A granulator's rotor needs a driven pulley that also stores energy for thick scrap: at least 100 J in its rim at 387 rpm. The motor turns a 90 mm SPA pulley at 1,440 rpm; three SPA belts connect the two.

Distances are from the outer face of the bearing cap on the rotor shaft. The belts run at 16, 31 and 46 mm. The shaft end is 45 mm across and reaches 56 mm; a taper bush 2517 goes on it, fitted from outside. The cap's screw heads stand 8 mm proud and reach out to a radius of 63 mm. The surrounding cabinet leaves room for 360 mm diameter. Peak motor torque at the rotor is 218 N m, and a blow can ask for up to 1,000 N m. We build 300 machines a year.

The speeds fix the datum diameter: 90 × 1,440/387 = 335 mm. With the grooves' lands that makes 340.5 mm outside, within the 360 mm of room.

Energy wants weight at the rim. Grey iron cast in sand puts it there cheaply. The rim is 50 mm wide and its bore 284 mm, which leaves 14.5 mm of iron under the grooves. About 7 kg at a radius of 154 mm stores ½ × 7 × 0.154² × 40.5² = 136 J.

A 16 mm web joins rim and hub. Both hollows have 5° of draft and 6 mm fillets, so the pattern draws.

The pulley starts 6 mm from the cap, but the screw heads reach 8 mm. The hub's back is therefore cut away by 5 mm, which leaves 3 mm clear. The 125 mm hub is bored to the bush's taper, with the half holes for its screws open to the outside.

The model, in build123d:

```python
"""Flywheel pulley. z runs outward along the shaft from the pulley's inner face, which lies 6 mm from the bearing cap."""

import math
from build123d import *

STANDS = (Align.CENTER, Align.CENTER, Align.MIN)
HANGS = (Align.CENTER, Align.CENTER, Align.MAX)


def sin(angle):
    return math.sin(math.radians(angle))


def cos(angle):
    return math.cos(math.radians(angle))


def tan(angle):
    return math.tan(math.radians(angle))


def polar(radius, angle):
    return radius * cos(angle), radius * sin(angle)


def spaced(pitch, count):
    """A row about its middle."""
    return [(k - (count - 1) / 2) * pitch for k in range(count)]


def nearest(sketch, *points):
    return [sketch.vertices().sort_by_distance((*point, 0))[0] for point in points]


def drill_point(d):
    """The cone that a twist drill leaves under each of the current places."""
    Cone(0, d / 2, d / 2 / tan(59), align=HANGS, mode=Mode.SUBTRACT)


EDGE = 0.5
LARGE_D = 335
PULLEY_W = 50
BELTS, GROOVE_PITCH, GROOVE_W, GROOVE_OVER, GROOVE_DEEP = 3, 15, 11, 2.75, 13.75  # SPA, ISO 4183
LARGE_GROOVE = 38
HUB_D, HUB_BACK, WEB_T, RIM_BORE, WEB_R, WEB_DRAFT = 125, 5, 16, 284, 6, 5  # the hub stands back from the cap's screws
LARGE_BUSH = (85.7, 44.5, 82.6)
LARGE_GRUB = (IN / 2, IN / 12, IN)
BUSH_TAPER = 4
BUSH_JACK = 90
GROOVES_Z = [PULLEY_W / 2 + z for z in spaced(GROOVE_PITCH, BELTS)]


def wedge(datum_d, angle, deep):
    """Corners of an SPA section on a pulley of that datum diameter."""
    half = [(datum_d / 2 + h, GROOVE_W / 2 + h * tan(angle / 2)) for h in (GROOVE_OVER, GROOVE_OVER - deep)]
    return [*half, *[(r, -w) for r, w in half[::-1]]]


def grooves(datum_d, angle):
    with BuildSketch(Plane.XZ) as section:
        with Locations(*[(0, z) for z in GROOVES_Z]):
            Polygon(*wedge(datum_d, angle, GROOVE_DEEP), align=None)
    return section.sketch


def flywheel_hollows():
    """Section of what is cast hollow on both sides of the web."""
    deep = (PULLEY_W - WEB_T) / 2
    with BuildSketch(Plane.XZ) as hollows:
        for face, floor in ((0, deep), (PULLEY_W, PULLEY_W - deep)):
            low = [(RIM_BORE / 2 - deep * tan(WEB_DRAFT), floor), (HUB_D / 2 + deep * tan(WEB_DRAFT), floor)]
            Polygon((HUB_D / 2, face), (RIM_BORE / 2, face), *low, align=None)
            fillet(nearest(hollows, *low), WEB_R)
    return hollows.sketch


def narrowed(bush, deep):
    """Diameter of the bush's cone so far from its large end."""
    return bush[0] - 2 * deep * tan(BUSH_TAPER)


def half_holes(bush, grub, screws_deep, jack_deep):
    """On the joint of bush and hub. The screws run in the hub's threads and push on the floors in the bush; in the jacking hole it is the other way round."""
    for turn, deep in ((0, screws_deep), (180, screws_deep), (BUSH_JACK, jack_deep)):
        with Locations(polar(bush[2] / 2, turn)):
            Cylinder(grub[0] / 2, deep, align=HANGS, mode=Mode.SUBTRACT)


def bore_for(bush, grub):
    with Locations((0, 0, PULLEY_W)):
        Cone(narrowed(bush, PULLEY_W) / 2, bush[0] / 2, PULLEY_W, align=HANGS, mode=Mode.SUBTRACT)
        half_holes(bush, grub, PULLEY_W, grub[2])
        with Locations((*polar(bush[2] / 2, BUSH_JACK), -grub[2])):
            drill_point(grub[0])


with BuildPart() as pulley:
    Cylinder(LARGE_D / 2 + GROOVE_OVER, PULLEY_W, align=STANDS)
    chamfer(pulley.edges().filter_by(GeomType.CIRCLE), EDGE)
    revolve(flywheel_hollows(), Axis.Z, mode=Mode.SUBTRACT)
    Cylinder(HUB_D / 2 + WEB_R, HUB_BACK, align=STANDS, mode=Mode.SUBTRACT)
    revolve(grooves(LARGE_D, LARGE_GROOVE), Axis.Z, mode=Mode.SUBTRACT)
    bore_for(LARGE_BUSH, LARGE_GRUB)

result = pulley.part
```
